Three sides of a control box let out its cooling air and let in the cables of two legs each; this is one such side. The box is a six-sided hood, 434 mm between its inner faces, upright to 205 mm above the base plate and then sloping inward at 45° to a roof at 263 mm, and the piece joins the next side at each corner. About 23 m³/h must leave through it. Eight cables, 19 mm across as a bundle, pass its middle 35 mm above the base and are already plugged in when the hood is lowered or lifted. The room is indoors but dusty, and things get dropped; 120 pieces a year.

Plain holes would pass the air, but also whatever falls on the box. I use nine louvres, in three rows of three, that open downward. Each is 66 mm long with a gap 3 mm high and about 59 mm of mean length, so the wall has roughly 1,600 mm² open. At 23 m³/h the air leaves at about 4 m/s.

A turret press punches the blank and forms the louvres with one standard tool, which suits 120 a year. The 2 mm DC01 sheet is then folded once at 45°, so wall and slope are one piece and only the edges need welding.

The plugs would need a far larger hole than the cables do. So the entry is a notch, open at the bottom edge, and the hood simply lifts off the cables. It is 25 mm wide with a round top. That leaves 3 mm each side of the bundle for a rubber edging strip.

The model, in CadQuery:

```python
"""Louvred wall."""

import math
import cadquery as cq

SHEET, BEND_R = 2, 2
BOX_FLATS, WALL_H, BOX_H, SLOPE, SEAM = 438, 205, 263, 45, 0.1
BOX_INSIDE = BOX_FLATS / 2 - SHEET
WALL_W = 2 * BOX_INSIDE * math.tan(math.radians(30)) - 2 * SEAM
KNEE = WALL_H - SHEET * math.tan(math.radians(SLOPE / 2))  # where the inner faces of wall and facet meet
FACET = (BOX_H - SHEET - KNEE) / math.sin(math.radians(SLOPE))
ROOF_FLATS = 2 * (BOX_INSIDE - FACET * math.cos(math.radians(SLOPE)) - SEAM / 2)
FACET_W = ROOF_FLATS * math.tan(math.radians(30)) - SEAM
LOUVRE, LOUVRE_PITCH, LOUVRE_ROW = (66, 12, 5), (80, 29), 91  # length, width, height; across and up; the middle row
GROMMET_D = 25
GROMMET_Z = 35


def polar(radius, angle):
    return radius * math.cos(math.radians(angle)), radius * math.sin(math.radians(angle))


def box_wall():
    """A wall with its sloping facet: x across, y up, the inner face on z = 0."""
    run, rise = polar(1, SLOPE)
    reach = BEND_R * math.tan(math.radians(SLOPE / 2))
    facet = cq.Plane(origin=(0, KNEE, 0), xDir=(1, 0, 0), normal=(0, run, rise))
    wall = cq.Workplane("XY").box(WALL_W, KNEE - reach, SHEET, centered=(True, False, False))
    bend = (
        cq.Workplane("XZ", origin=(0, KNEE - reach, 0))
        .moveTo(0, SHEET / 2)
        .rect(WALL_W, SHEET)
        .revolve(SLOPE, (0, -BEND_R, 0), (-1, -BEND_R, 0))
    )
    slope = (
        cq.Workplane(facet)
        .polyline([(-WALL_W / 2, reach), (WALL_W / 2, reach), (FACET_W / 2, FACET), (-FACET_W / 2, FACET)])
        .close()
        .extrude(SHEET)
    )
    return wall.union(bend).union(slope)


LOUVRES = [(i * LOUVRE_PITCH[0], LOUVRE_ROW + j * LOUVRE_PITCH[1]) for j in (1, 0, -1) for i in (-1, 0, 1)]


def louvre():
    """The hood of a louvre, open at its lower edge."""
    length, width, height = LOUVRE
    ends = (
        cq.Workplane("XZ")
        .polyline([(-length / 2, 0), (length / 2, 0), (length / 2 - height, height), (height - length / 2, height)])
        .close()
        .extrude(width, both=True)
    )
    return (
        cq.Workplane("YZ")
        .polyline([(-width / 2, 0), (width / 2, 0), (-width / 2, height)])
        .close()
        .extrude(length / 2, both=True)
        .intersect(ends)
    )


def notch(width, depth):
    """Round at the top, about the origin, and running so far down."""
    return (
        cq.Workplane("XY")
        .moveTo(-width / 2, -depth)
        .lineTo(width / 2, -depth)
        .lineTo(width / 2, 0)
        .threePointArc((0, width / 2), (-width / 2, 0))
        .close()
        .extrude(SHEET)
    )


hood = louvre().val()
hoods = cq.Workplane("XY").pushPoints(LOUVRES).eachpoint(lambda loc: hood.moved(loc), useLocalCoordinates=True)

result = (
    box_wall()
    .union(hoods.translate((0, 0, SHEET)))
    .cut(hoods)
    .cut(notch(GROMMET_D, GROMMET_Z).translate((0, GROMMET_Z, 0)))
)
```
